A drone's tail panel plugs into the fuselage on two round pins. This is the front one, which alone sets the panel's fore-and-aft position. The aircraft is taken apart after every flying day.

Positions are along the pin, with zero at the panel's root plane and outward positive.
- The fuselage socket has an 8.2 mm bore from −80 to −25.
- The panel's root fitting has an 8.3 mm bore that ends at +52, where the pin is bonded.
- An M3 lock screw comes down from above, 37° off square to the pin. The edge of its tip meets the pin's upper side at −41. It must stop the panel from sliding out.
- Air load on the panel is 32 N at +135. Assume this pin carries it alone.

Make 400 a year, as light as is sensible.

The worst bending is at the socket's mouth: 32 N × 160 mm = 5.1 N m. An 8 mm solid pin has a section modulus of 50 mm³, so it sees 102 MPa. 7075-T6 yields near 500 MPa and weighs about a third of steel, so I turn the pin from drawn 7075 bar. The bar's own 8 mm surface runs in the 8.2 mm bore.

It is 132 mm long and fills both bores. The lock is a round groove, 0.6 mm deep with a 3 mm radius, centred 39 mm from the inner end. It runs all the way round, so the pin needs no clocking when it is bonded, and the tilted screw tip finds a slope to bear on instead of a sharp shoulder. The core there is 6.8 mm. Even with the full mouth moment it would see 165 MPa. Chamfers of 0.6 mm at both ends guide it in.

The part in FreeCAD (millimetres):

```python
"""Front tail pin. Here z runs outward from its inner end, which lies at -80 from the panel's root plane."""

import math
import FreeCAD as App
import Part
from FreeCAD import Vector

TAIL_ROOT, TAIL_DIHEDRAL = (86, 0, 29), 37
FRONT_PIN = (1033, 8, -80, 52, 50, 36)
TAIL_SCREW_TIP = 1.2
PIN_GROOVE_R, PIN_GROOVE_DEPTH, PIN_CHAMFER = 3, 0.6, 0.6  # a shallow round groove


def cos(angle):
    return math.cos(math.radians(angle))


def tan(angle):
    return math.tan(math.radians(angle))


def pin_groove(pin):
    """The middle of the groove for the edge of the lock screw's tip, from the pin's inner end."""
    return round((pin[4] + TAIL_SCREW_TIP - TAIL_ROOT[0]) / cos(TAIL_DIHEDRAL) + (pin[1] / 2 - PIN_GROOVE_DEPTH) * tan(TAIL_DIHEDRAL) - pin[2], 1)


pin = FRONT_PIN

rod = Part.makeCylinder(pin[1] / 2, pin[3] - pin[2])
rod = rod.makeChamfer(PIN_CHAMFER, [e for e in rod.Edges if isinstance(e.Curve, Part.Circle)])
groove = Part.makeTorus(pin[1] / 2 - PIN_GROOVE_DEPTH + PIN_GROOVE_R, PIN_GROOVE_R, Vector(0, 0, pin_groove(pin)))
rod = rod.cut(groove)

result = rod
Part.show(result)
```
